A prosthetic thumb needs a soft, gripping end that holds a pen against two fingers. It goes over a hard core and continues the hard segment's outside without a ridge.

Datum: the thumb's middle joint, x toward the tip, z toward the back.
- Core, width and z range: 12.8 mm, -7.7 to 4.9 at x = 9; 12.2 mm, -7.4 to 3.9 at x = 24; 10.8 mm, -6.8 to 2.9 at x = 32; 6.8 mm, -5 to 1 at its end, x = 38.5.
- The hard segment's edge lies at x = 10.5 on the pad side and at x = 26 on the back. The step between them rises from z = 0.5 to 1.5, with R4 corners.
- Outside at that edge: 15.6 mm wide, z from -9.1 to 6.3 near x = 9; 15 mm wide, -8.9 to 5 at x = 26.
- Load: 40 N on the tip, with sweat, skin oil and ink.
- Wanted yearly: 400, all alike.

Grip and contact with skin oil call for nitrile rubber. All the covers are alike, so one compression mould with a core serves every hand.

The inside follows the given core. That tapers toward the tip, so the moulding strips off its tool and slides onto the thumb, where it is glued. The outside starts flush with the hard segment and closes in a blunt dome at x = 41.9.

This gives a wall on pad and sides of about 1.4 mm at the rear, growing to 1.7 mm toward the tip, thin enough that a pen doesn't roll on a soft cushion, and 3.4 mm at the very end, where knocks land. The long pad, from x = 10.5 on, puts rubber wherever a pen may lie, while the back is covered only from x = 26. The mould parts along the same stepped edge, so any flash falls at the seam.

The model, in build123d:

```python
"""Thumb cover."""

from functools import cache
from math import cos, hypot, pi, radians, sin
from build123d import *

DIGITS = {
    "index": (26.5, 44, 39),
    "middle": (32, 44, 40),
    "ring": (26.5, 44, 39),
    "little": (22.5, 39, 39),
    "thumb": (32, 42, 30),
}
TIP_LENGTH = 16
THUMB_TIP_ROWS = [(-1, -7.5, 7.5, -8.8, 5.9, 3.4, 2.6), (9, -7.8, 7.8, -9.1, 6.3, 3.4, 2.6), (18, -7.7, 7.7, -9, 5.9, 3.2, 2.5)]
THUMB_DOME = (-7.5, 7.5, -8.9, 5, 3, 2.4)
THUMB_CORE_ROWS = [(9, -6.4, 6.4, -7.7, 4.9, 3.4, 2.6), (24, -6.1, 6.1, -7.4, 3.9, 3, 2.4), (32, -5.4, 5.4, -6.8, 2.9, 2.7, 2.3), (38.5, -3.4, 3.4, -5, 1, 2.2, 2.1)]
THUMB_PAD = (10.5, 26, 0.5, 4)  # the thumb's cover: where it starts on the pad and on the back, its edge's height, corner radius


def section_points(x, y0, y1, z0, z1, top, low, mid=None, crest=None, count=24):
    mid = (z0 + z1) / 2 if mid is None else mid
    crest = (y0 + y1) / 2 if crest is None else crest
    points = []
    for k in range(count):
        c, s = sin(2 * pi * k / count), -cos(2 * pi * k / count)
        n = top if s > 0 else low
        r = (abs(c) ** n + abs(s) ** n) ** (-1 / n)
        points.append(Vector(x, crest + r * c * (y1 - crest if c > 0 else crest - y0), mid + r * s * (z1 - mid if s > 0 else mid - z0)))
    return points


def face_through(points):
    return Face(Wire([Edge.make_spline(points, periodic=True, parameters=list(range(len(points) + 1)))]))


def outline(*section, count=24):
    return face_through(section_points(*section, count=count))


def even(rows, count=20):
    """Rows at even steps on curves through the given ones, so that a loft doesn't bulge."""
    steps = [hypot(b[0] - a[0], max(abs(v - u) for u, v in zip(a[1:5], b[1:5]))) for a, b in zip(rows, rows[1:])]
    rates = [[(v - u) / h for u, v in zip(a, b)] for a, b, h in zip(rows, rows[1:], steps)]
    slopes = [rates[0], *([2 * p * q / (p + q) if p * q > 0 else 0 for p, q in zip(a, b)] for a, b in zip(rates, rates[1:])), rates[-1]]
    out = []
    for i in range(count):
        s, k = i * sum(steps) / (count - 1), 0
        while k < len(steps) - 1 and s > steps[k]:
            s, k = s - steps[k], k + 1
        t, h = s / steps[k], steps[k]
        out.append([(1 + 2 * t) * (1 - t) ** 2 * a + t * (1 - t) ** 2 * h * p + t * t * (3 - 2 * t) * b + t * t * (t - 1) * h * q
                    for a, b, p, q in zip(rows[k], rows[k + 1], slopes[k], slopes[k + 1])])
    return out


def dome(x, length, section):
    """Rows that close a section at x with a blunt, round end."""
    y0, y1, z0, z1, top, low = section
    y, z, rows = (y0 + y1) / 2, (z0 + z1) / 2, []
    for angle in range(0, 90, 12):
        f = cos(radians(angle)) ** 0.85
        rows.append((x + length * sin(radians(angle)), y + (y0 - y) * f, y + (y1 - y) * f, z + (z0 - z) * f, z + (z1 - z) * f,
                     2 + (top - 2) * f ** 3, 2 + (low - 2) * f ** 3, z, y))
    return rows


def skin(rows, count=24):
    with BuildPart() as body:
        loft([outline(*row, count=count) for row in rows])
    return body.part


@cache
def thumb_skin():
    return skin(even(THUMB_TIP_ROWS + [row[:7] for row in dome(DIGITS["thumb"][1] - TIP_LENGTH, TIP_LENGTH, THUMB_DOME)], 22))


@cache
def thumb_core():
    return skin(even(THUMB_CORE_ROWS, 8))


def thumb_pad_zone():
    """All that lies in front of the edge of the thumb's cover."""
    pad, back, edge, corner = THUMB_PAD
    with BuildPart() as zone:
        with BuildSketch(Plane.XZ):
            Polygon((pad, -30), (80, -30), (80, 30), (back, 30), (back, edge + 1), (pad, edge), align=None)
            fillet(vertices().filter_by_position(Axis.Y, edge - 1, edge + 2), corner)
        extrude(amount=30, both=True)
    return zone.part


with BuildPart() as cover:
    add(thumb_skin())
    add(thumb_pad_zone(), mode=Mode.INTERSECT)
    add(thumb_core(), mode=Mode.SUBTRACT)

result = cover.part
```
